A 5 kg battery pack slides into a robot's frame until it meets a stop, and an end plate then closes the opening. This part fills the space between the plate's inside face and the pack's handle, and keeps the pack against its stop on rough ground, where it pushes outward with up to 50 N. The gap is 5.4 mm. The handle's end is a flat 76 mm wide and 20 mm high, centred on the part's place; the frame leaves 110 mm of width. The part stays on the plate when that comes off. It gets damp. 240 a year.

The pad must be thicker than the gap and still let the plate close by hand. Closed-cell foam does that without soaking up water. A sheet of 8 mm is squeezed by 2.6 mm, about a third, which also covers the spread in the pack's length.

The handle touches roughly 76 × 20 mm, so holding 50 N takes 33 kPa at that squeeze; the foam's grade has to be picked for it. The pad is 80 × 40 mm: a little wider than the handle's flat, and 10 mm taller above and below, so it still covers the handle when the pack sits high or the pad is glued on crooked. The outline is laser-cut from sheet, with 4 mm corners that don't peel as easily as sharp ones.

The part in FreeCAD (millimetres):

```python
"""Pack pad."""

import FreeCAD as App
import Part
from FreeCAD import Vector

PACK_PAD = 8


def make_pack_pad():
    pad = Part.makeBox(80, 40, PACK_PAD, Vector(-40, -20, 0))
    corners = [e for e in pad.Edges if e.BoundBox.ZLength > PACK_PAD / 2]
    return pad.makeFillet(4, corners)


result = make_pack_pad()
Part.show(result)
```
